- Front end of a servo motor: it mounts the motor, carries the main bearing and closes the case. 4,000 a year.
- Datum: mounting face; distances run rearward.
- Machine: register for an 80 j6 spigot, 3 mm high; four M6 on a 100 mm circle at 45°; corners within a 120 mm circle. Hubs may seat on the shaft's shoulder, level with the datum.
- Housing: flat end at 11 mm, bore 82 mm, 91.3 mm across flats, M4 threads at (±40, ±23.3). Its corners are cut away beyond 29.5 mm from both centre lines, to let the M6 screws in. A 79 × 1.5 mm O-ring seals the bore.
- Bearing: 47 × 14 mm, front face at 8.5 mm. It must always be clamped by a flat plate screwed on behind with three M4 on a 58 mm circle.
- A circlip on the shaft turns just ahead of the bearing, 27.3 mm across and 1.2 mm thick.
- Shaft seal: 26 × 4 mm, from 1.5 to 5.5 mm, replaced from the front.
- Loads: 826 N radial and 224 N forward at the bearing; 13.5 N m.
- Dust and splashes outside.

Spigot, bearing seat and housing pilot must share one axis, while the rest is ribs and pockets. So it is an A380 die casting, turned where it locates.

The bearing seat is 13.8 mm deep for a 14 mm ring. The ring stands 0.2 mm proud, and the plate clamps it, not the boss. The shoulder ahead has a 41 mm bore, with 2 mm of depth for the circlip. The seal's seat opens to the front and ends on a stop with a 23 mm bore.

The nose lies 1 mm behind the mounting face, clear of a seated hub. An undercut at the spigot's root lets the machine's edge seat flat. The pilot is 81.93 mm, with an O-ring groove.

Six 3 mm ribs tie the boss to the pilot. Pockets between them, and others 8 mm deep in the plate where the housing covers it, keep the casting's sections even. The M4 heads sink 0.5 mm below the mounting face.

The model, in FreeCAD:

```python
"""Front flange. z = 0 is the mounting face and z points forward, so distances rearward are negative; names in _X are stations along z."""

import math
import FreeCAD as App
import Part
from FreeCAD import Vector

FRAME = 91.3  # across the flats
FLANGE_T, FLANGE_D, FLANGE_CORNER_R = 11, 120, 4  # the mill breaks the mounting face's edge by 0.2
SPIGOT_D, SPIGOT_H = 80, 3  # IEC 60072 FF100, j6
MOUNT_PCD, MOUNT_HOLE_D = 100, 6.6  # IEC 60072 FF100
UNDERCUT_W, UNDERCUT_DEPTH = 1.5, 0.3  # at the root of the spigot
RECESS_D, RECESS_DEPTH, NOSE_D, NOSE_DEPTH = 70, 2, 44, 1  # the nose lies behind the shaft's shoulder, clear of a seated hub
CASE_SCREW_AT, CASE_BORE_D, CASE_BORE_DEPTH = (40, 23.3), 7.5, 4.5
STOCK = 0.5  # on cast faces that are machined
LEAD = 0.5  # lead-in chamfers
PILOT_PLAY = 0.07
TAP_DRILL = {3: 2.5, 4: 3.3, 5: 4.2}
PITCH = {3: 0.5, 4: 0.7, 5: 0.8}
CLEAR = {3: 3.4, 4: 4.5}
DRILL_POINT = 140
STATOR_SEAT_D = 82
PILOT_L, PILOT_WALL = 5, 3.3
GROOVE_W = 2
GROOVE_DEPTH = 1.2
GROOVE_FROM = 1.3
FRONT_BEARING, FRONT_BEARING_X = (20, 47, 14), -8.5  # 6204
COLLAR_X = FRONT_BEARING_X - FRONT_BEARING[2]
SEAL_D = 26
SEAL_X = -5.5
SEAL_STOP_D, SEAL_STOP_T = 23, 1
CLIP_ROOM_D = 41
NIP = 0.2  # by which the front bearing stands proud of its boss: 0.04 to 0.24 with shoulder and boss face each within ±0.02 and a bearing up to 0.12 narrow
FRONT_BOSS_D, POCKET_FLOOR, RIB_W = 54, -5.5, 3
KEEPER_PCD = 58
KEEPER_THREAD_L = 9.5
LUG_D = 8
ORIGIN, AXIS = Vector(0, 0, 0), Vector(0, 0, 1)


def polar(r, angle):
    return r * math.cos(math.radians(angle)), r * math.sin(math.radians(angle))


def slope(angle):
    return math.tan(math.radians(angle))


def four(x, y):
    return [(x, y), (-x, y), (-x, -y), (x, -y)]


def rounded(points):
    """The discs (x, y, r) that round the corners (x, y, radius) of an outline."""
    discs = []
    for i, (x, y, radius) in enumerate(points):
        corner = Vector(x, y, 0)
        before, after = points[i - 1], points[(i + 1) % len(points)]
        a = (Vector(before[0], before[1], 0) - corner).normalize()
        b = (Vector(after[0], after[1], 0) - corner).normalize()
        centre = corner + (a + b).normalize() * (radius / math.sin(a.getAngle(b) / 2))
        discs.append((centre.x, centre.y, radius if a.cross(b).z < 0 else -radius))
    return discs


def belt(discs, z, inset=0):
    """A smooth closed wire round discs (x, y, r), counterclockwise; r is negative where the wire bends inward."""
    normals = []
    for (x0, y0, r0), (x1, y1, r1) in zip(discs, discs[1:] + discs[:1]):
        ratio = round((r0 - r1) / math.hypot(x1 - x0, y1 - y0), 12)
        normals.append(math.atan2(y1 - y0, x1 - x0) - math.acos(ratio))
    arcs = []
    for i, (x, y, r) in enumerate(discs):
        start, end = normals[i - 1], normals[i]
        sweep = (end - start) % (2 * math.pi) if r > 0 else -((start - end) % (2 * math.pi))
        arcs.append([Vector(x + (r - inset) * math.cos(t), y + (r - inset) * math.sin(t), z)
                     for t in (start, start + sweep / 2, start + sweep)])
    edges = []
    for arc, following in zip(arcs, arcs[1:] + arcs[:1]):
        edges.append(Part.Arc(*arc).toShape())
        if (following[0] - arc[2]).Length > 1e-6:
            edges.append(Part.LineSegment(arc[2], following[0]).toShape())
    return Part.Wire(edges)


def tapered(discs, z, height, taper):
    """A prism on z that narrows towards its far end."""
    return Part.makeLoft([belt(discs, z), belt(discs, z + height, abs(height) * slope(taper))], True, True)


def round_floor(room, z, radius):
    return room.makeFillet(radius, [e for e in room.Edges if abs(e.CenterOfMass.z - z) < 1e-4])


def half_section(*points):
    """Half a section (r, z), to revolve about z."""
    corners = [Vector(r, 0, z) for r, z in points]
    return Part.Face(Part.makePolygon(corners + corners[:1]))


def tapped(size, thread_l):
    """The room of a blind tapped hole, from z = 0 down; the drill goes three pitches further."""
    r, depth = TAP_DRILL[size] / 2, thread_l + 3 * PITCH[size]
    return half_section((0, 0), (size / 2, 0), (size / 2, -thread_l), (r, -thread_l), (r, -depth),
                        (0, -depth - r / slope(DRILL_POINT / 2))).revolve(ORIGIN, AXIS, 360)


def pilot_profile(bore_d):
    """A pilot with its O-ring groove, as (r, distance from the seam)."""
    r, root = (bore_d - PILOT_PLAY) / 2, bore_d / 2 - GROOVE_DEPTH
    return [(r, 0), (r, GROOVE_FROM), (root, GROOVE_FROM), (root, GROOVE_FROM + GROOVE_W), (r, GROOVE_FROM + GROOVE_W), (r, PILOT_L - LEAD), (r - LEAD, PILOT_L)]


def lug(d, pcd, lug_d, angle, blend):
    """A round lug on a disc, between its two blends."""
    a, b, c = d / 2 + blend, pcd / 2, lug_d / 2 + blend
    beside = math.degrees(math.acos((a * a + b * b - c * c) / (2 * a * b)))
    return [(*polar(a, angle - beside), -blend), (*polar(b, angle), lug_d / 2), (*polar(a, angle + beside), -blend)]


CLIP_ROOM_X = SEAL_X - SEAL_STOP_T
SEAL_SEAT = [(SEAL_D / 2 + 0.3, -NOSE_DEPTH), (SEAL_D / 2, -NOSE_DEPTH - LEAD), (SEAL_D / 2, SEAL_X)]
FLANGE_BORE = [  # the seal's stop, circlip room and bearing seat
    (SEAL_STOP_D / 2, SEAL_X + 1.5), (SEAL_STOP_D / 2, CLIP_ROOM_X),
    (CLIP_ROOM_D / 2, CLIP_ROOM_X), (CLIP_ROOM_D / 2, FRONT_BEARING_X), (FRONT_BEARING[1] / 2, FRONT_BEARING_X),
    (FRONT_BEARING[1] / 2, COLLAR_X + NIP + LEAD), (FRONT_BEARING[1] / 2 + LEAD, COLLAR_X + NIP)]
KEEPER_ANGLE = 90
KEEPER_ANGLES = [KEEPER_ANGLE + 120 * i for i in range(3)]
RIB_ANGLES = (15, 60, 120, 165, 240, 300)  # clear of the keeper's lugs
LOBE_DEPTH, LOBE_RIM, LOBE_R, LOBE_PIN_AT = 8.5, FRAME / 2 - 2, 1.2, (33.6, 27.5)


def lobe_pockets(z):
    """Eight pockets and four holes between the pilot and the plate's rim."""
    beside_screw = [(LOBE_RIM, 0.5, LOBE_R), (LOBE_RIM, 18, LOBE_R), (38.3, 18, LOBE_R)]
    free_lobe = [(0.5, LOBE_RIM, LOBE_R), (16.5, 38.8, 30), (28, 32, LOBE_R), (28, LOBE_RIM, LOBE_R)]
    rooms = [tapered(rounded(points), z, LOBE_DEPTH, 2.5) for points in (beside_screw, free_lobe)]
    rooms.append(Part.makeCone(1.6, 1.6 - LOBE_DEPTH * slope(2.5), LOBE_DEPTH, Vector(*LOBE_PIN_AT, z)))
    rooms = [round_floor(room, z + LOBE_DEPTH, 0.6) for room in rooms]
    rooms += [room.mirror(ORIGIN, Vector(1, 0, 0)) for room in rooms]
    rooms += [room.mirror(ORIGIN, Vector(0, 1, 0)) for room in rooms]
    return rooms


def rib_pocket(z, a, b, boss_r, lugs):
    """The pocket between the ribs at angles a and b."""
    outer_r, r = STATOR_SEAT_D / 2 - PILOT_WALL, 1.6

    def corner(distance, rib, side):
        return (*polar(distance, rib + side * math.degrees(math.asin((RIB_W / 2 + r) / distance))), r)

    discs = [(0, 0, outer_r), corner(outer_r - r, b, -1), corner(boss_r + r, b, -1), (0, 0, -boss_r)]
    for angle, around in lugs.items():
        if a < angle < b:
            discs += [(x, y, -radius) for x, y, radius in reversed(around)] + [(0, 0, -boss_r)]
    discs += [corner(boss_r + r, a, 1), corner(outer_r - r, a, 1)]
    return round_floor(tapered(discs, z, POCKET_FLOOR - z, 2.2), POCKET_FLOOR, 1)


def flange_casting():
    """The front flange as it leaves the die; z = 0 is the mounting face."""
    back, ring_end, boss_end = -FLANGE_T - STOCK, -FLANGE_T - PILOT_L, COLLAR_X + NIP - STOCK
    x = FRAME / 2 - FLANGE_CORNER_R
    y = math.sqrt((FLANGE_D / 2 - FLANGE_CORNER_R) ** 2 - x ** 2)
    corners = []
    for cx, cy, dx, dy in ((x, y, y, x), (-y, x, -x, y), (-x, -y, -y, -x), (y, -x, x, -y)):
        corners += [(cx, cy, FLANGE_CORNER_R), (0, 0, FLANGE_D / 2), (dx, dy, FLANGE_CORNER_R)]
    plate = tapered(corners, back, FLANGE_T + 2 * STOCK, 1.5)
    # Spigot and pilot
    core = Part.makeCylinder(STATOR_SEAT_D / 2 + STOCK, SPIGOT_H + STOCK - ring_end, Vector(0, 0, ring_end))
    # Bearing boss with the keeper's lugs
    boss_d = FRONT_BOSS_D + 0.5
    lugs = {angle: lug(boss_d, KEEPER_PCD, LUG_D + 0.1, angle, 1.5) for angle in KEEPER_ANGLES}
    discs = []
    for around in lugs.values():
        discs += [(0, 0, boss_d / 2)] + around
    boss = tapered(discs, ring_end, boss_end - ring_end, 2)
    casting = plate.fuse(core).fuse(boss).removeSplitter()
    # Six pockets between ribs
    ends = RIB_ANGLES[1:] + (RIB_ANGLES[0] + 360,)
    casting = casting.cut([rib_pocket(ring_end, a, b, boss_d / 2, lugs) for a, b in zip(RIB_ANGLES, ends)])
    # The plate is cored from behind where the housing covers it
    return casting.cut(lobe_pockets(back))


def ring(bore_d, d, length):
    """A plain ring standing on z = 0."""
    return Part.makeCylinder(d / 2, length).cut(Part.makeCylinder(bore_d / 2, length))


out, boss_end = FLANGE_D, COLLAR_X + NIP
part = flange_casting()
# Mounting face, spigot, recess, nose and seal seat
part = part.cut(half_section(
    (0, SEAL_X), *SEAL_SEAT[::-1], (NOSE_D / 2, -NOSE_DEPTH), (NOSE_D / 2, -RECESS_DEPTH), (RECESS_D / 2, -RECESS_DEPTH), (RECESS_D / 2, SPIGOT_H),
    (SPIGOT_D / 2 - LEAD, SPIGOT_H), (SPIGOT_D / 2, SPIGOT_H - LEAD), (SPIGOT_D / 2, 0), (out, 0), (out, 10), (0, 10)).revolve(ORIGIN, AXIS, 360))
part = part.cut(ring(SPIGOT_D, SPIGOT_D + 2 * UNDERCUT_W, UNDERCUT_DEPTH).translated(Vector(0, 0, -UNDERCUT_DEPTH)))
# Back face and pilot
pilot = [(r, -FLANGE_T - z) for r, z in pilot_profile(STATOR_SEAT_D)]
part = part.cut(half_section((out, -FLANGE_T), *pilot, (pilot[-1][0], boss_end - 2), (out, boss_end - 2)).revolve(ORIGIN, AXIS, 360))
# Bore and boss face
part = part.cut(half_section((0, FLANGE_BORE[0][1]), *FLANGE_BORE, (out, boss_end), (out, boss_end - 2), (0, boss_end - 2)).revolve(ORIGIN, AXIS, 360))
holes = []
for i in range(4):
    x, y = polar(MOUNT_PCD / 2, 45 + 90 * i)
    holes.append(Part.makeCylinder(MOUNT_HOLE_D / 2, FLANGE_T + 2, Vector(x, y, -FLANGE_T - 1)))
for x, y in four(*CASE_SCREW_AT):
    holes.append(Part.makeCylinder(CLEAR[4] / 2, FLANGE_T + 1, Vector(x, y, -FLANGE_T - 1)))
    holes.append(Part.makeCylinder(CASE_BORE_D / 2, CASE_BORE_DEPTH, Vector(x, y, -CASE_BORE_DEPTH)))
for angle in KEEPER_ANGLES:
    place = App.Placement(Vector(*polar(KEEPER_PCD / 2, angle), boss_end), App.Rotation(Vector(1, 0, 0), 180))
    holes.append(tapped(4, KEEPER_THREAD_L).transformed(place.toMatrix()))
for hole in holes:
    part = part.cut(hole)

result = part.removeSplitter()
Part.show(result)
```
